- A microplate stacker has a sliding carrier that holds two plates, one behind the other. This part supports one short end of both plates. The same part must fit left and right.
- Datum: x from the carrier's centreline, y rearward from the inner plate's centre, z up from the plates' underside.
- Plates: 127.76 x 85.48 mm, within 0.5 mm, long side along x, centres at y = 0 and -90. Standard nests are 128.4 x 86.3 mm.
- Bridge: carries the part on a face at x = 49, y = 57 to 102, z = -5 to 1.
- Side strips, 1.5 mm thick, lie on the part at x = 64.2 and close the nests' ends.
- A lifting fork rises between the rails, out to x = 44.
- Room: z = -14 to 4.5.
- Load: a jammed arm presses 60 N on the outer plate, half of it on each rail.
- Spills and 70% ethanol.
- 1,000 a year.

The rail has to place two plates accurately and reach far forward from its bridge. I mill it from 6061-T6, 238 mm long, 15.2 mm wide and 11.5 mm high.

- **Width:** it fills the space from the bridge's face to the side strip. A plate rests on 14.9 mm at each end, and the fork passes with 5 mm to spare.
- **Nests:** two pockets, 86.3 mm wide and 2.5 mm deep, leave a nominal plate 0.4 mm a side. Their upper edges open by another 0.8 mm a side, to lead a plate in.
- **Strength:** under the pockets 9 mm remains. The jam puts 30 N at 133 mm from the rearmost pocket edge: 4 N m on 15.2 x 9 mm, or about 20 MPa.
- **Holes:** all go right through, so one part serves both sides. Two are clearance holes into the bridge; the rest are threads for the strips and a third bridge screw.

Plates land and slide here all day, so the surface is hard anodised.

The part in build123d (millimetres):

```python
"""Carrier rail, in the machine's coordinates: the brief's datum lies at x = 0, y = -91, z = 130."""

from build123d import *

NEST_L, NEST_W, NEST_Z, NEST_YS = 128.4, 86.3, 130, (-91, -181)
FOOT_H = 10
HOUSING_X = 80
SHEET = 1.5
SOFFIT_Z = 71
TAIL_Y = 330
GATE_Z = 155
SOCKET_Y = 308
USB_X = -20
USB_HOLES = [(10.5, 0), (-10.5, 0)]
FLOOR_Z = 14
PLATE_T = 6
FRONT_Y = 24
REAR_Y = 264
SILL_Z = 94.5
SPINE_Z = 109
POST_T = 8
OUTER_X = HOUSING_X - SHEET
INNER_X, EDGE_X = OUTER_X - PLATE_T, OUTER_X - PLATE_T / 2
TOWER_Y, DECK_Z = FRONT_Y - PLATE_T, SPINE_Z + PLATE_T
BOARD_T = 1.6
BOARD_Z = 240
BOARD_GAP = 5
BOARD_HOLES = [(0, -11), *[(u, v) for u in (-61, 61) for v in (-50, 50)]]
MAGAZINE_YS = (87, 204)
WALL_Y = 47.6
FRAME_X = 77
BOSS_X = 81
STUD_Z = 169
HANDLE_Z = 556
HANDLE_W = 17
SLEEVE = 0.6
BAR_W = 18
BAR_T = 2
BAR_Z = HANDLE_Z - HANDLE_W / 2 - SLEEVE - BAR_W / 2
HEEL_Z = 165.5
DOG_GAP = 0.8
CAM_X = 73
CAM_Z = 151
CAM_D = 7.94
CAM_YS = (35, 275.5)
CAM_FLAG_R = 14
CAM_SPACER = 23
COUPLING_L = 16
COUPLING_HUB = 5
SEAT_BAR_Z = 143
LOCK_FRONT = (92, 77, 164.5)
GUIDE_H = 10
SHAFT_FLAT = 0.5
POST_Y = sum(MAGAZINE_YS) / 2
LIFT_RAIL_Y = POST_Y - POST_T / 2 - MAGAZINE_YS[0]
LIFT_NUT_Z = 44.5
LIFT_BLOCK_Z = 34
FORK_Z = 51
FORK_T = 2
LIFT_FLAG_X = 18
LIFT_HOME = 1
ARM_HOME = 5
BELT_X = 20
BELT_Z = 120
IDLER_Y = -5
DRIVE_Y = 314
CLAMP_Y = 7
CARRIER_BLOCK_Y = 12
FLAG_X = -20
BRIDGE_Z, BRIDGE_T, BRIDGE_Y = DECK_Z + GUIDE_H, 6, 11
ARM_SCREW = (-34, -3.5)
ARM_BLOCK_Z = 264
SHELF_Z = 287
ARM_FLAG_X = -44
WRIST_CENTRES = 71.6
WRIST_BELT_Z = 254
WRIST_MOTOR_Z = 260
RAIL_X, RAIL_Z, RAIL_TOP, RAIL_END = 49, 121, 132.5, -227
EAR_X = 40
EAR_Y = -34
WRIST_Y = -171
BEAM_Z, BEAM_TOP, POSTS, POST_H = 237, 249, ((-7, -55), (7, -55), (0, -139)), 38
LINK_Z = 222
BOX_X = 34
BOX_Y = 41
BOX_TOP = 230
BOX_COVER = 2
FINGER_Y = 45
FINGER_HOLES = ((-6, 196), (-6, 186), (16, 186))
BRACKET_X = 8.5
OVAL_Z = 211
WRIST_MOTOR_Y = WRIST_Y + WRIST_CENTRES
UP, DOWN, RIGHT, LEFT, BACK, FORE = (0, 0, 1), (0, 0, -1), (1, 0, 0), (-1, 0, 0), (0, 1, 0), (0, -1, 0)
SIDES = (1, -1)
CUT = Mode.SUBTRACT
UNDER = (Align.CENTER, Align.CENTER, Align.MAX)


def at(x, y, z, out=UP, x_dir=None):
    return Plane((x, y, z), x_dir=x_dir, z_dir=out).location


HERE, HALF_TURN = Location(), Rot(Z=180)
MAGAZINES = [Pos(Y=y) for y in MAGAZINE_YS]
FLANKS = [m * turn for m in MAGAZINES for turn in (HERE, HALF_TURN)]
LIFTS = [MAGAZINES[0], MAGAZINES[1] * HALF_TURN]
GRIPPER = Pos(Y=NEST_YS[0])
JAWS = [GRIPPER, GRIPPER * HALF_TURN]
CAMS = [Pos(CAM_X, 0, CAM_Z), Pos(-CAM_X, 0, CAM_Z) * Rot(Y=180)]
CAM_MOTORS = [c * at(0, REAR_Y + PLATE_T + CAM_SPACER, 0, FORE, LEFT) for c in CAMS]
COUPLINGS = [c * at(0, CAM_YS[1] - COUPLING_HUB, 0, BACK, LEFT) for c in CAMS]
COUPLING_BORES = ((CAM_D, COUPLING_HUB / 2), (4, COUPLING_L - COUPLING_HUB / 2))
PULLEYS = [Pos(BELT_X, DRIVE_Y, BELT_Z), at(0, WRIST_MOTOR_Y, WRIST_BELT_Z, DOWN, RIGHT)]
BOARD = at(0, REAR_Y + PLATE_T + BOARD_GAP, BOARD_Z, BACK, LEFT)
SENSORS = [*[at(-LIFT_FLAG_X, POST_Y - s * POST_T / 2, LIFT_NUT_Z + LIFT_HOME, (0, -s, 0), LEFT) for s in SIDES],
           at(FLAG_X, 316, DECK_Z, UP, LEFT), at(ARM_FLAG_X, TOWER_Y, BEAM_TOP + 12.5 + ARM_HOME, FORE, LEFT)]
PLATE_SENSOR = at(32, TOWER_Y, GATE_Z + 12, FORE, RIGHT)


def square(u, v, across, along=None):
    """The four corners of a hole pattern."""
    return [(u + i * across / 2, v + j * (along or across) / 2) for i in SIDES for j in SIDES]


SCREWS = {
    "sides": ("Cap screw M3x10", [at(s * EDGE_X, y, FOOT_H, DOWN) for s in SIDES for y in (60, 228)]),
    "post": ("Cap screw M3x10", [at(x, POST_Y, FOOT_H, DOWN) for x in (-26, 18)]),
    "front bulkhead": ("Button screw M3x12", [at(s * EDGE_X, TOWER_Y, z, FORE) for s in SIDES for z in (34, 122, 148, 182)]),
    "rear bulkhead": ("Button screw M3x12", [at(s * EDGE_X, REAR_Y + PLATE_T, z, BACK) for s in SIDES for z in (34, 122)]),
    "spine": ("Button screw M3x12", [at(x, POST_Y, DECK_Z) for x in (-13, 20)]),
    "sills": ("Cap screw M3x20", [at(x, 0, SILL_Z, DOWN) for x in (-11, 20)], [Pos(Y=FRONT_Y - 3), Pos(Y=REAR_Y + 3)]),
    "board": ("Button screw M3x12", [BOARD * Pos(u, v, BOARD_T) for u, v in BOARD_HOLES]),
    "panel foot": ("Button screw M3x6", [at(s * 50, 277, FLOOR_Z + SHEET) for s in SIDES]),
    "panel top": ("Black screw M3x8", [at(x, TAIL_Y, SPINE_Z + 3, BACK) for x in (-29, -11)]),
    "usb": ("Button screw M2.5x4", [at(USB_X + x, SOCKET_Y, SOFFIT_Z, DOWN) for x, _ in USB_HOLES]),
    "housing": ("Black screw M3x8", [at(s * HOUSING_X, y, 128, (s, 0, 0)) for s in SIDES for y in (40, 61)]),
    "housing side": ("Black screw M3x8", [at(HOUSING_X, y, 22, RIGHT) for y in (84, 212)]),
    "front cover": ("Tapping screw 4.2x16", [at(s * 75, FRONT_Y, z, BACK) for s in SIDES for z in (200, 345)]),
    "rear cover": ("Tapping screw 4.2x16", [at(s * 73, REAR_Y, z, FORE) for s in SIDES for z in (227, 317)]),
    "lift sensors": ("Button screw M3x5", [s * Pos(10, 0, 1.5) for s in SENSORS[:2]]),
    "carrier sensor": ("Button screw M3x6", [SENSORS[2] * Pos(10, 0, 1.5)]),
    "arm sensor": ("Button screw M3x6", [SENSORS[3] * Pos(10, 0, 1.5)]),
    "plate sensor": ("Button screw M3x12", [PLATE_SENSOR * Pos(s * 5, 2, 7) for s in SIDES]),
    "lift motors": ("Cap screw M3x8", [at(x, y, FOOT_H, DOWN) for m in MAGAZINE_YS for x, y in square(0, m, 31)]),
    "lift rails": ("Cap screw M3x8", [o * at(0, LIFT_RAIL_Y - 3, z + k, FORE) for o, z in zip(LIFTS, (22, 42)) for k in (0, 60)]),
    "lift block": ("Cap screw M3x8", [at(x, LIFT_RAIL_Y - GUIDE_H - 5.5, z, FORE) for x, z in square(0, LIFT_BLOCK_Z, 15, 10)], LIFTS),
    "lift nut": ("Cap screw M3x12", [at(0, s * 8, FORK_Z + FORK_T) for s in SIDES], LIFTS),
    "fork": ("Cap screw M3x8", [at(0, 30, FORK_Z + FORK_T)], LIFTS),
    "carrier guide": ("Cap screw M3x8", [at(0, y, DECK_Z + 3) for y in (-1, 19, 119, 219, 319)]),
    "carrier motor": ("Button screw M2.5x10", [at(x, y, DECK_Z) for x, y in square(BELT_X, DRIVE_Y, 23)]),
    "bridge": ("Countersunk screw M3x8", [at(x, y, BRIDGE_Z + BRIDGE_T - 0.5) for x, y in square(0, CARRIER_BLOCK_Y, 15, 16)]),
    "idler": ("Button screw M3x25", [at(BELT_X, IDLER_Y, BELT_Z + 4.5)]),
    "belt clamp": ("Button screw M3x12", [at(BELT_X + 0.5, CLAMP_Y, BRIDGE_Z + BRIDGE_T)]),
    "rails": ("Button screw M3x25", [at(s * (NEST_L / 2 + SHEET), y, BRIDGE_Z + 3, (s, 0, 0)) for s in SIDES for y in (-5, 6)]),
    "ears": ("Button screw M3x16", [at(s * EAR_X, EAR_Y + 5, BRIDGE_Z + 3, (-s, 0, 0)) for s in SIDES]),
    "strips": ("Button screw M2.5x10", [at(s * (NEST_L / 2 + SHEET), y + k * 27, 125, (s, 0, 0)) for s in SIDES for y in NEST_YS for k in SIDES]),
    "pulley": ("Set screw M3x4", [at(6, 0, 7, RIGHT)], PULLEYS),
    "seat": ("Button screw M3x16", [at(EDGE_X, s * 31, SEAT_BAR_Z) for s in SIDES], FLANKS),
    "cam motor": ("Cap screw M2.5x30", [at(0, s * 14, -1.5, DOWN) for s in SIDES], CAM_MOTORS),
    "cam flag": ("Cap screw steel M3x16", [at(1.5 - CAM_FLAG_R, REAR_Y - 4.5, 0, LEFT)], CAMS),
    **{name: (f"Set screw M3x{length}", [at(d / 2 - SHAFT_FLAT + length, 0, z, RIGHT)], COUPLINGS)
       for name, length, (d, z) in zip(("shaft hub", "motor hub"), (4, 6), COUPLING_BORES)},
    "front blocks": ("Countersunk screw M3x20", [at(s * LOCK_FRONT[0], MAGAZINE_YS[0] + k * 8, 139, (s, 0, 0)) for s in SIDES for k in SIDES]),
    "rear blocks": ("Button screw M3x16", [at(s * INNER_X, y, 129, (-s, 0, 0)) for s in SIDES for y in (205, 250)]),
    "wall": ("Cap screw M3x8", [at(FRAME_X - 3, y, 181, RIGHT) for y in (-36, 0, 36)], FLANKS),
    "stud": ("Cap screw M4x5", [at(BOSS_X, 0, STUD_Z, RIGHT)], FLANKS),
    "dog": ("Set screw M4x8", [at(74.1, s * 17, HEEL_Z + DOG_GAP - 8, DOWN) for s in SIDES], FLANKS),
    "cross bar": ("Pan screw M4x6", [at(s * 61.5, -WALL_Y - BAR_T, BAR_Z, FORE) for s in SIDES], MAGAZINES),
    "arm guide": ("Cap screw M3x8", [at(0, TOWER_Y - 3, z, FORE) for z in (170, 230, 290)]),
    "arm block": ("Cap screw M3x16", [at(x, TOWER_Y - GUIDE_H - 13.5, z, FORE) for x, z in square(0, ARM_BLOCK_Z, 15, 16)]),
    "arm nut": ("Cap screw M3x16", [at(ARM_SCREW[0] + s * 8, ARM_SCREW[1], BEAM_TOP + 12.5) for s in SIDES]),
    "arm motor": ("Countersunk screw M3x12", [at(x, y, SHELF_Z, DOWN) for x, y in square(*ARM_SCREW, 31)]),
    "shelf": ("Button screw M3x12", [at(ARM_SCREW[0] + s * 9, FRONT_Y, SHELF_Z + POST_T / 2, BACK) for s in SIDES]),
    "beam": ("Cap screw M4x16", [at(0, y, BEAM_Z + 4.5, DOWN) for y in (-9, 2)]),
    "wrist motor": ("Cap screw M2.5x20", [at(x, y, WRIST_MOTOR_Z - 16.5, DOWN) for x, y in square(0, WRIST_MOTOR_Y, 23)]),
    "wrist pulley": ("Set screw M3x4", [at(0, WRIST_Y + 9.5, WRIST_BELT_Z + 7, BACK)]),
    "arm cover": ("Cap screw M3x8", [at(x, y, BEAM_TOP + POST_H + 2) for x, y in POSTS]),
    "link": ("Button screw M3x35", [at(s * 9, 11 - BOX_Y, LINK_Z, BACK) for s in SIDES], [GRIPPER]),
    "box covers": ("Black screw M3x8", [at(s * (BOX_X + BOX_COVER), k * 35, LINK_Z, (s, 0, 0)) for s in SIDES for k in SIDES], [GRIPPER]),
    "bracket": ("Button screw M2.5x8", [at(-28, s * 24, BOX_TOP) for s in SIDES], [GRIPPER]),
    "grip motor": ("Button screw M2.5x4", [at(BRACKET_X + 1.5, s * 14, OVAL_Z, RIGHT) for s in SIDES], [GRIPPER]),
    "grip cam": ("Set screw M3x3", [at(0, 0, OVAL_Z + 4.5)], [GRIPPER]),
    "finger": ("Cap screw M3x8", [at(x, -FINGER_Y - SHEET, z, FORE) for x, z in FINGER_HOLES], JAWS),
}
CLEARANCE = {2: 2.4, 2.5: 2.9, 3: 3.4, 4: 4.5, 4.2: 4.5}


def screw_size(kind):
    return [float(n) for n in kind.split()[-1].lstrip("M").split("x")]


def seats(group, origin=HERE):
    """Where the heads of a group of screws bear, as seen from an origin."""
    _, places, origins = (*SCREWS[group], [HERE])[:3]
    return [origin.inverse() * o * p for o in origins for p in places]


def bore(places, d, depth):
    with Locations(*places):
        Cylinder(d / 2, depth, align=UNDER, mode=CUT)


def clear(*groups, origin=HERE, sunk=0, play=0):
    """Clearance holes for groups of screws, counterbored if sunk."""
    for group in groups:
        kind = SCREWS[group][0]
        d, length = screw_size(kind)
        bore(seats(group, origin), CLEARANCE[d] + play, length)
        with Locations(*[seat * Pos(Z=sunk) for seat in seats(group, origin)]):
            if kind.startswith("Countersunk"):
                Cone(0, 3.4 + sunk, 3.4 + sunk, align=UNDER, mode=CUT)
            elif sunk:
                Cylinder(d + play / 2, sunk, align=UNDER, mode=CUT)


def tap(*groups, origin=HERE, past=2):
    """Tapped holes that end past the screws' tips."""
    for group in groups:
        d, length = screw_size(SCREWS[group][0])
        bore(seats(group, origin), d, length + past)


def side(x):
    return Plane.YZ.offset(x)


def outline(*corners, mode=Mode.ADD):
    """A polygon in the open sketch; a corner's third number is its radius."""
    face = Face(Wire.make_polygon([c[:2] for c in corners]))
    for u, v, r in (c for c in corners if len(c) == 3):
        face = face.fillet_2d(r, [face.vertices().sort_by_distance((u, v, 0))[0]])
    add(face, mode=mode)


def both_halves(*half):
    return [*half, *[(-c[0], *c[1:]) for c in reversed(half)]]


with BuildPart() as p:
    with BuildSketch(side(RAIL_X)):
        outline((RAIL_END, RAIL_Z, 1), (BRIDGE_Y, RAIL_Z), (BRIDGE_Y, RAIL_TOP), (RAIL_END, RAIL_TOP))
        with Locations(*[(y, 0) for y in NEST_YS]):  # SBS nests with lead-ins
            outline(*both_halves((NEST_W / 2, NEST_Z), (NEST_W / 2, RAIL_TOP - 0.8), (NEST_W / 2 + 0.8, RAIL_TOP)), mode=CUT)
    extrude(amount=NEST_L / 2 - RAIL_X)
    clear("rails")
    tap("strips", "ears", past=9)

result = p.part
```
